Each forelimb of a folding toy must click into place every 30° over a 90° swing. This piece makes the click, between the limb and the body's side. Datum in mm: shoulder axis; z outward from the body's side.

- It sits round a fixed post 8 across.
- Below the axis, two body lugs leave a gap 5 wide, from 7 to 14 under the axis and 2.1 high.
- The limb's track lies at z 2.4 and radius 7.8. Its notches are 0.3 deep, with a 0.6 floor and 45° flanks. Around the post the limb leaves a recess 11.2 across.
- Holding torque of at least 0.02 N m, light enough for a child of four.
- It must keep clicking despite play in the joint of about 0.2.
- The line has no time to adjust or fasten it.
- 200,000 a year.

A flat spring can lie in this gap if it bends between two supports. Acetal springs back well and slides on the limb's plastic without grease, and a two-plate mould forms the whole piece.

An eye, 10.6 mm outside, drops over the post. The leaf stands on a heel beyond the post and on a foot 13.2 mm below the axis. The foot is 4.7 mm wide and sits between the lugs, so the leaf can't turn. The limb shuts it in.

The blade is 0.8 mm thick with 1.25 mm of room to bend. Its nose stands 0.45 mm higher than the notch floor, so it still presses when the joint's play opens. On the track it bends 0.75 mm. A plain strip of 4.2 × 0.8 mm over 17.5 mm gives about 6 N/mm, so 4.5 N. With friction of 0.2 on 45° flanks, 4.5 × 1.5 × 7.8 = 53 N mm. The eye's ring, only 1.15 mm wide on each side of the post, softens that to perhaps 0.04 N m, to be tested.

CAD program (FreeCAD, mm):

```python
"""Shoulder leaf. Its foot is guided between the shoulder's two lugs."""

import math

import FreeCAD as App
import Part
from FreeCAD import Vector

BODY_HALF = 14.5
TRACK = 16.9
POST_D = 8
CLICK_DEPTH = 0.3
CLICK_PRELOAD = 0.45
CLICK_FLANK = 1.2
NOSE_TOP_W, NOSE_L = 0.6, 1.6
LEAF_TOP, LEAF_PLAY = 2.05, 0.3
SHOULDER_CLICK_R, SHOULDER_LEAF = 7.8, (4.2, 0.8, 13.2, 14.1, 10.6)  # the leaf: width, thickness, from and to of its foot, eye
SHOULDER_LUG = (2.5, 4.2, 7, 14)


def click_section(top, width):
    """Section of a detent's nose or of a notch for it: flanks at 45 degrees under a flat at this height."""
    return [(-width / 2, top), (width / 2, top), (width / 2 + CLICK_FLANK, top - CLICK_FLANK), (-width / 2 - CLICK_FLANK, top - CLICK_FLANK)]


def click_leaf(pivot_d, click_r, sizes):
    """A leaf whose eye lies round a pivot. It stands on the body with a heel and a foot, and between them presses a nose
    into the limb's notches; z points outward from the body. It is drawn unbent."""
    width, thickness, foot, end, eye = sizes
    heel = pivot_d / 2 + LEAF_PLAY
    blade = [Vector(eye / 2, 0, 0), Vector(eye / 2, -1.2, 0), Vector(width / 2, 0.5 - click_r, 0), Vector(width / 2, -end, 0)]

    # the round eye bulges a little through the blade's slanted flanks
    along = (blade[2] - blade[1]).normalize()
    near = blade[1] - along * blade[1].dot(along)
    half_chord = math.sqrt((eye / 2) ** 2 - near.Length ** 2)
    bulge = [near - along * half_chord, near * (eye / 2 / near.Length), near + along * half_chord]

    right = [blade[0], blade[1], *bulge, blade[2], blade[3]]
    left = [Vector(-p.x, p.y, 0) for p in reversed(right)]
    plan = Part.Wire([
        Part.LineSegment(right[0], right[1]).toShape(),
        Part.LineSegment(right[1], right[2]).toShape(),
        Part.Arc(right[2], right[3], right[4]).toShape(),
        Part.LineSegment(right[4], right[5]).toShape(),
        Part.LineSegment(right[5], right[6]).toShape(),
        Part.LineSegment(right[6], left[0]).toShape(),
        Part.LineSegment(left[0], left[1]).toShape(),
        Part.LineSegment(left[1], left[2]).toShape(),
        Part.Arc(left[2], left[3], left[4]).toShape(),
        Part.LineSegment(left[4], left[5]).toShape(),
        Part.LineSegment(left[5], left[6]).toShape(),
        Part.Arc(left[6], Vector(0, eye / 2, 0), right[0]).toShape(),
    ])
    leaf = Part.Face(plan).extrude(Vector(0, 0, LEAF_TOP))

    # free space under the leaf, between heel and foot
    leaf = leaf.cut(Part.makeBox(eye + 1, foot + heel, LEAF_TOP - thickness + 1, Vector(-(eye + 1) / 2, -foot, -1)))
    leaf = leaf.cut(Part.makeCylinder((pivot_d + LEAF_PLAY) / 2, LEAF_TOP + 2, Vector(0, 0, -1)))

    nose = click_section(TRACK - BODY_HALF + CLICK_DEPTH + CLICK_PRELOAD, NOSE_TOP_W)
    points = [Vector(x, -click_r - NOSE_L / 2, z) for x, z in nose]
    section = Part.Face(Part.makePolygon([*points, points[0]]))
    return leaf.fuse(section.extrude(Vector(0, NOSE_L, 0))).removeSplitter()


guide = SHOULDER_LUG[0] - LEAF_PLAY / 2
leaf = click_leaf(POST_D, SHOULDER_CLICK_R, SHOULDER_LEAF)
foot = Part.makeBox(2 * guide, SHOULDER_LEAF[3] - SHOULDER_LEAF[2], LEAF_TOP, Vector(-guide, -SHOULDER_LEAF[3], 0))

result = leaf.fuse(foot).removeSplitter()
Part.show(result)
```
